A robot's forearm needs a hollow middle section between its driven tube and its wrist, 1,500 a year. The two joint faces are 422.5 mm apart on one axis; take the tube's face as zero.

At zero, the tube's flange has a 184 mm pilot bore, sixteen clearance holes for M10 on a 226 mm circle, screwed from the tube's side, and a hole for an 8 mm pin at the top of that circle. At 422.5, the wrist has a 160 mm pilot bore, sixteen M10 threads on a 216 mm circle and an 8 mm pin at the top. Cables run through the middle, and a rubber grommet 126 mm across has to be held at the wrist end.

Bending at zero is about 2.4 kN m at rest and 6 kN m in an emergency stop, with up to 2.6 kN m of twist. The outside gets washed.

A tube with two flanges and a narrowed mouth is a simple cored casting. I make it in ductile iron, cast lying round one core, with both flanges milled afterwards.

The barrel is 188 mm outside with a 10 mm wall. That gives a section modulus of 236,000 mm³: 25 MPa of bending in an emergency stop and 5.5 MPa of shear from the twist, low enough to bear some shift of the core. The outside diameter leaves the M10 heads on the 216 mm circle a flat seat behind the wrist flange, which is 24 mm thick.

The tube flange is about 46 mm thick, because its sixteen M10 threads run 25 mm deep and stay blind. Each face has a spigot 6 mm high, 0.02 mm under its bore, to centre the joint, and a reamed 8 mm hole to clock it. At the wrist end the bore narrows to a 124 mm lip, which grips the grommet.

The part in CadQuery (millimetres):

```python
"""Extender. It lies along x, with z up: the tube's face, zero in the brief, is at x = -640, and the wrist's face at x = -1062.5."""

import math
import cadquery as cq

FOREARM = 1592.5
STOCK = 3  # on the milled faces of castings
PILOT_FIT = 0.02  # off the pilot of a motor, a reducer or a flange, in its H7 bore
LEAD = 0.8  # lead-in chamfers
PITCH = {3: 0.5, 4: 0.7, 5: 0.8, 6: 1, 8: 1.25, 10: 1.5, 12: 1.75, 16: 2, 20: 2.5, 24: 3}
CLEAR = {3: 3.4, 4: 4.5, 5: 5.5, 6: 6.6, 8: 9, 10: 11, 12: 13.5, 16: 17.5, 20: 22, 24: 26}
PILOT_H = 6
TUBE_FLANGE_X = -640
TUBE_BOLTS = (113, 16, 10)  # r, count, m
TUBE_PILOT = 184
EXTENDER_R, WRIST_BACK = 94, 530
EXTENDER_LIP = 62
WRIST_BOLTS, WRIST_FLANGE_T, WRIST_PILOT = (108, 16, 10), 24, 160
WRIST_R = 120
ROUGH_SKIN = 4  # a hole starts so far before its face, which may be cast and sloping


def spun(profile):
    """A round piece about the x axis, from its half section (x, r)."""
    return cq.Workplane("XY").polyline(profile).close().revolve(360, (0, 0, 0), (1, 0, 0))


def rounded(body, x, radius):
    """Rounds the circular edge at x."""
    return (
        body.edges("%CIRCLE")
        .filter(lambda e: abs(e.Center().x - x) < 0.01)
        .fillet(radius)
    )


def slip(d):
    """A pilot for a bore of d."""
    return d - PILOT_FIT


def drill_point(d):
    return d / 2 / math.tan(math.radians(59))


def stepped(d, depth, core, deep):
    """The cutter of a reamed or tapped hole, with the drill before it."""
    return (
        cq.Workplane("XZ")
        .polyline([
            (0, -ROUGH_SKIN), (d / 2, -ROUGH_SKIN), (d / 2, depth),
            (core / 2, depth), (core / 2, deep), (0, deep + drill_point(core)),
        ])
        .close()
        .revolve(360, (0, 0, 0), (0, 1, 0))
        .val()
    )


def tapped(m, depth):
    pitch = PITCH[m]
    return stepped(m, depth, m - pitch, depth + 2.5 * pitch)


def reamed(d, depth, deeper=2):
    return stepped(d, depth, d - 0.3, depth + deeper)


def placed(points, cutter):
    return points.eachpoint(lambda loc: cutter.moved(loc), useLocalCoordinates=True)


EXTENDER_FRONT = WRIST_BACK - FOREARM
a, b = EXTENDER_FRONT, TUBE_FLANGE_X


def extender_skin():
    wrist, tube = slip(WRIST_PILOT) / 2, slip(TUBE_PILOT) / 2
    seat = EXTENDER_R + 3  # inner radius of the seat of the screw heads
    cast = a + WRIST_FLANGE_T + 2  # the cast back of the flange slopes by 1 from here
    skin = spun([
        (a - PILOT_H, 0),
        (a - PILOT_H, wrist - LEAD),
        (a - PILOT_H + LEAD, wrist),
        (a, wrist),
        (a, WRIST_R),
        (a + WRIST_FLANGE_T, WRIST_R),
        (a + WRIST_FLANGE_T, seat),
        (cast + (WRIST_R - seat) / (WRIST_R - EXTENDER_R), seat),
        (a + WRIST_FLANGE_T + STOCK, EXTENDER_R),
        (b - 58, EXTENDER_R),
        (b - 46, 125),
        (b, 125),
        (b, tube),
        (b + PILOT_H - LEAD, tube),
        (b + PILOT_H, tube - LEAD),
        (b + PILOT_H, 0),
    ])
    for x, radius in [(a + WRIST_FLANGE_T + STOCK, 2), (b - 58, 12), (b - 46, 8)]:
        skin = rounded(skin, x, radius)
    return skin


def extender_room():
    room = spun([
        (a - 60, 0), (a - 60, 72), (a - 2, 72),
        (a + 2, EXTENDER_LIP), (a + 16, EXTENDER_LIP),
        (a + 45, 84), (b - 50, 84), (b - 30, 80), (b + 60, 80), (b + 60, 0),
    ])
    for x, radius in [(a + 16, 6), (a + 45, 20), (b - 50, 20), (b - 30, 20)]:
        room = rounded(room, x, radius)
    return room


# both planes look into the metal, with z up
front = cq.Plane(origin=(a, 0, 0), xDir=(0, 1, 0), normal=(1, 0, 0))
back = cq.Plane(origin=(b, 0, 0), xDir=(0, -1, 0), normal=(-1, 0, 0))

extender = extender_skin().cut(extender_room())

# wrist flange
r, count, m = WRIST_BOLTS
extender = extender.cut(
    cq.Workplane(front)
    .polarArray(r, 180 / count, 360, count)
    .circle(CLEAR[m] / 2)
    .extrude(WRIST_FLANGE_T + 4)
)
extender = extender.cut(placed(cq.Workplane(front).pushPoints([(0, r)]), reamed(8, 10)))

# tube flange
r, count, m = TUBE_BOLTS
extender = extender.cut(
    placed(cq.Workplane(back).polarArray(r, 180 / count, 360, count), tapped(m, 25))
)
extender = extender.cut(placed(cq.Workplane(back).pushPoints([(0, r)]), reamed(8, 12)))

result = extender
```
